Design the wiping blade of a scrubbing robot's squeegee. It trails behind the brushes at up to 1 m/s and must leave a floor dry enough to walk on.

- It lies against a curved steel wall: radius 680 mm, 28° to each side of the middle, from 20 to 56 mm above the floor.
- A 2 mm steel strap clamps it from behind, with its lower edge 17 mm above the floor. Strap, blade and wall share six M4 screws at ±4°, ±13° and ±23.5°, 37 mm up. The screws are 10 mm long and need 4 mm of thread in the wall.
- The brushes wet a path 494 mm wide.
- Guard rollers reach 346 mm to each side; the blade must stay inside them.
- Water, detergent and grit wear it, so dealers will replace it. It should offer more than one working edge.
- 300 a year for new machines.

Natural rubber wipes well and stands up to grit. The blade is cut flat from 4 mm sheet, as a plain strip about 702 mm long and 56 mm high; the wall and the strap bend it to its curve. No mould is needed.

The thickness follows from the screws: 10 mm less 2 mm of strap and 4 mm of thread leaves 4 mm.

Bent, it covers 29.5° to each side and is 674 mm wide. That is 90 mm more than the brushes' path on each side, and 9 mm inside the rollers. Its top is level with the wall's, and its lower edge just meets the floor. The lowest 17 mm can bend back under the strap.

The six 4.5 mm holes are symmetrical about the middle, so the strip can be turned front to back for a second fresh edge. It can't be turned upside down, because the holes lie 19 mm from the top and 37 mm from the bottom.

CAD program (build123d, mm):

```python
"""Rear blade."""

import math
from build123d import *

CARRIER_Z = 56
REAR_ARC = 680
REAR_BLADE = 4
STRAP_T = 2
STRAP_SCREW_Z = 37
REAR_SCREWS = (-23.5, -13, -4, 4, 13, 23.5)


def cos(degrees):
    return math.cos(math.radians(degrees))


def sin(degrees):
    return math.sin(math.radians(degrees))


def rounded(line):
    """The straights and arcs of a line of (u, v, radius)."""
    p = [Vector(*row[:2]) for row in line]
    edges, at = [], p[0]
    for k in range(1, len(p) - 1):
        u, v = (p[k] - p[k - 1]).normalized(), (p[k + 1] - p[k]).normalized()
        run = max(line[k][2], 0) * math.tan(math.radians(u.get_angle(v)) / 2)
        edges.append(Edge.make_line(at, p[k] - u * run))
        at = p[k] + v * run
        if run:
            edges.append(Edge.make_tangent_arc(p[k] - u * run, u, at))
    return edges + [Edge.make_line(at, p[-1])]


def rod(at, d, start, end):
    """A cylinder along the z of a plane."""
    return Solid.make_cylinder(d / 2, end - start, at.offset(start))


def bores(planes, d, start=-20, end=5):
    return [rod(at, d, start, end) for at in planes]


def outline(*corners):
    """A flat face through corners (u, v) or (u, v, radius)."""
    rows = [(*c, 0)[:3] for c in corners]
    mid = ((rows[0][0] + rows[-1][0]) / 2, (rows[0][1] + rows[-1][1]) / 2, 0)
    face = Face(Wire(rounded([mid, *rows, mid]))).clean()
    return face if face.normal_at().Z > 0 else -face


REAR_HOLES = [Plane((r * sin(a), REAR_ARC - r * cos(a), STRAP_SCREW_Z), z_dir=(sin(a), -cos(a), 0)) for r in [REAR_ARC + REAR_BLADE + STRAP_T] for a in REAR_SCREWS]
centre = REAR_ARC
r = REAR_ARC
t = REAR_BLADE
half = 29.5
z = (0, CARRIER_Z)
screws = REAR_HOLES
hole = 4.5

with BuildPart() as piece:
    with BuildSketch(Plane((0, centre, 0), (-sin(half), -cos(half), 0), (-cos(half), sin(half), 0))):
        add(outline((r, z[0]), (r + t, z[0]), (r + t, z[1]), (r, z[1])))
    revolve(axis=Axis((0, centre, 0), (0, 0, 1)), revolution_arc=2 * half)
    add(bores(screws, hole, -12), mode=Mode.SUBTRACT)

result = piece.part
```
